- A cover for the neck of a pallet truck's tiller. It hides the opening in the hood and keeps fingers and dropped things out, and turns with the tiller.
- It fits round a steel hub of 84 mm diameter. Heights are from the hub's top.
- The hub has an M5 thread on its left and right, 16 mm down, for button-head screws with 9.5 mm heads.
- The hub's M8 clamp screw, head 13 mm, must be reached from the right with the cover in place: 16 mm down, axis 18 mm behind the centre.
- The hood's opening is 124 mm wide, round in front and open to the rear; the hood's surface comes up to 29.7 mm below the hub's top.
- The hood ends 52 mm behind the hub's centre. Under the opening and behind the hood lies a fixed, flat roof plate, 43.3 mm below the hub's top.
- The tiller's cheeks swing 2 mm above the hub's top.
- No load beyond a hand resting on it. Indoor use, 200 a year.

It is a round cover in plain sight, so I mould it in ABS. The shape is a simple dome that needs only a two-plate aluminium tool, which 200 a year can carry.

The dome is 148 mm across and overlaps the hood's opening by 12 mm at the front and sides. It is 28 mm high: flush with the hub's top, under the cheeks, and at least 1.7 mm above the hood as it turns. Inside, a sleeve with 0.2 mm of play at its tightest locates it on the hub. Walls are about 2.5 mm, and the sleeve has 0.6 degrees of draft.

Side holes would need slides in the tool, so they are drilled afterwards. The two M5 screws clamp the sleeve through 5.5 mm holes, and 10 mm holes in the dome let their heads through. A 14 mm hole gives a way to the clamp screw.

At the rear the cover alone doesn't keep fingers out: its edge is 15.3 mm above the roof plate there, and a finger can reach the turning hub. It can't reach lower, since it turns over the hood, so I ask the roof plate's designer for a fixed steel strip inside that edge, 26 mm high and 1.5 mm thick, bent to an inner radius of 62 mm round the hub's centre and ending 5 mm short of the opening's sides, clear of the way to the clamp screw. It stands 10.7 mm up into the dome and leaves a gap of 3.8 mm to the dome's wall. The strip belongs to the roof plate, so the model below doesn't show it; the truck mustn't run without it.

CAD program (CadQuery, mm):

```python
"""Collar. z = 0 is its lower edge, 28 mm below the hub's top; +x is right and +y is back. Constants that end in _Z are heights above the floor."""

import math
import cadquery as cq

SIDES = (-1, 1)  # left, right
CLEAR = {3: 3.4, 4: 4.5, 5: 5.5, 6: 6.6, 8: 9, 10: 11, 12: 13}
MOULDED_WALL, DRAFT = 2.5, 0.6
HUB_Z, HUB_D, HUB_H = 703, 84, 32
HUB_TOP = HUB_Z + HUB_H
PINCH_Y = 18
PINCH_SINK_D = 14
COLLAR_Z, COLLAR_D, COLLAR_R, COLLAR_SCREW_Z = 707, 148, 34, 719

COLLAR_H, COLLAR_BORE = HUB_TOP - COLLAR_Z, HUB_D / 2 + 0.2
COLLAR_DRAFT = COLLAR_H * math.tan(math.radians(DRAFT))
COLLAR_SLEEVE = COLLAR_BORE + COLLAR_DRAFT + MOULDED_WALL


def collar_section():
    """A dome that hangs on a sleeve round the yoke's hub."""
    r, crown = COLLAR_D / 2, COLLAR_BORE + 8
    under_crown = COLLAR_H - MOULDED_WALL
    return (
        cq.Workplane("XZ")
        .moveTo(r, 0)
        .radiusArc((crown, COLLAR_H), -COLLAR_R)
        .lineTo(COLLAR_BORE, COLLAR_H)
        .lineTo(COLLAR_BORE + COLLAR_DRAFT, 0)
        .lineTo(COLLAR_SLEEVE - COLLAR_DRAFT, 0)
        .lineTo(COLLAR_SLEEVE, under_crown)
        .lineTo(crown - 0.5, under_crown)
        .radiusArc((r - MOULDED_WALL, 0), COLLAR_R - MOULDED_WALL)
        .close()
    )


screw_z = COLLAR_SCREW_Z - COLLAR_Z

collar = collar_section().revolve(360, (0, 0, 0), (0, 1, 0))
collar = collar.cut(
    cq.Workplane("YZ", origin=(0, 0, screw_z)).circle(CLEAR[5] / 2).extrude(COLLAR_D, both=True)
)
for s in SIDES:
    collar = collar.cut(
        cq.Workplane("YZ", origin=(s * (COLLAR_SLEEVE + 1), 0, screw_z)).circle(10 / 2).extrude(s * COLLAR_D)
    )
# way for the hub's pinch screw
collar = collar.cut(
    cq.Workplane("YZ", origin=(0, PINCH_Y, screw_z)).circle(PINCH_SINK_D / 2).extrude(COLLAR_D)
)

result = collar
```
